- Houses the controller of a drone's camera mount, under a flat aluminium plate.
- Datum: the plate's underside, depths downward; x and y from the middle of the housing, in mm.
- Plate: 1.52 thick, with two 2.4 holes at (16.6, 19.7) and (−16.6, −19.7). Here the plate is 44 wide.
- Screws, for plate and board alike: tapping, 2.2 × 6.5.
- Controller board: 39 × 34 × 1, underside at depth 3.2, holes at (−16, 13.5) and (16, −13.5). Sockets face up through windows in the plate.
- The board's underside carries power chips, which need 5 of depth.
- All leads leave upward; none pass the housing.
- Load: its own mass and the board's, at 3 g. Rotor vibration, grass and dust from below.
- The board must come out for repair.
- Production: 4,000 a year.

With every lead leaving upward, the housing can be a plain closed tray, which also keeps grass off the board. It is moulded in ABS, 44 × 50 × 11 mm with walls of 1.3 mm. The 1.5° draft lets it leave the mould cleanly, and the 0.7 mm radius inside the floor eases the plastic's flow and the stress in the corner.

Two posts rise to the plate and take screws from above through its holes. Two shorter ones end at 3.2 mm and carry the board. All are 4.6 mm across at the top, with pilots for the same tapping screw that end 0.3 mm above the floor: 6.2 mm deep in the short posts and 9.4 mm in the tall ones. The screws need no more than 6.2 mm in either, but that would leave the tall posts solid for their lowest 3.5 mm, about 4.9 mm across on a floor of 1.3 mm, which would sink and might hold voids.

The length comes from the posts: the board is 34 mm long and lies between the two tall ones with about 0.3 mm to spare at each. Across, it has over 1 mm a side. Below it remain 6.5 mm, against the 5 that the chips need. Two screws free the tray and two more the board.

The part in build123d (millimetres):

```python
"""Gimbal cover. A tray under the plate, for the controller. z = 0 is the plate's underside, and z points up; LOWER_PLATE_Z and CONTROL_Z are heights over the ground."""

import math
from build123d import *

INSIDE_R = 0.7
PILOT = 1.8
BOSS = 4.6
LOWER_PLATE_Z = 158
BOX = (44, 50, 11)
BOX_SCREWS = [(16.6, 19.7), (-16.6, -19.7)]
CONTROL_Z = 154.8
CONTROL_HOLES = [(-16, 13.5), (16, -13.5)]


def peg(x, y, z0, z1, d, taper=0.5):
    """A round of diameter d at z0 that narrows toward z1 by its draft."""
    slim = d / 2 - abs(z1 - z0) * math.tan(math.radians(taper))
    at = Plane((x, y, z0), z_dir=(0, 0, z1 - z0))
    return Solid.make_cone(d / 2, slim, abs(z1 - z0), at) if taper else Solid.make_cylinder(d / 2, abs(z1 - z0), at)


def slab(size, radius, z0, z1, taper=0.0, at=(0, 0)):
    """A rounded rectangle at z0, drawn to z1 and narrowing by its draft."""
    with BuildPart() as body:
        with BuildSketch(Plane.XY.offset(z0)):
            with Locations(at):
                RectangleRounded(size[0], size[1], radius) if radius else Rectangle(size[0], size[1])
        extrude(amount=z1 - z0, taper=taper)
    return body.part


def rounded(body, axis, end, radius):
    """With the edges of its lowest (0) or highest (-1) face along an axis rounded."""
    return body.fillet(radius, body.faces().sort_by(axis)[end].edges())


board_z = CONTROL_Z - LOWER_PLATE_Z
with BuildPart() as cover:
    add(slab(BOX, 4, 0, -BOX[2], 1.5))
    add(rounded(slab((BOX[0] - 2.6, BOX[1] - 2.6), 2.7, 0, 1.3 - BOX[2], 1.5), Axis.Z, 0, INSIDE_R), mode=Mode.SUBTRACT)
    add([peg(x, y, z, 1.3 - BOX[2], BOSS, -1) for places, z in ((BOX_SCREWS, 0), (CONTROL_HOLES, board_z)) for x, y in places])
    # All pilots end 0.3 above the floor, so that no post has a solid foot
    add([peg(x, y, z, 1.6 - BOX[2], PILOT + 0.04) for places, z in ((BOX_SCREWS, 0), (CONTROL_HOLES, board_z)) for x, y in places], mode=Mode.SUBTRACT)

result = cover.part
```
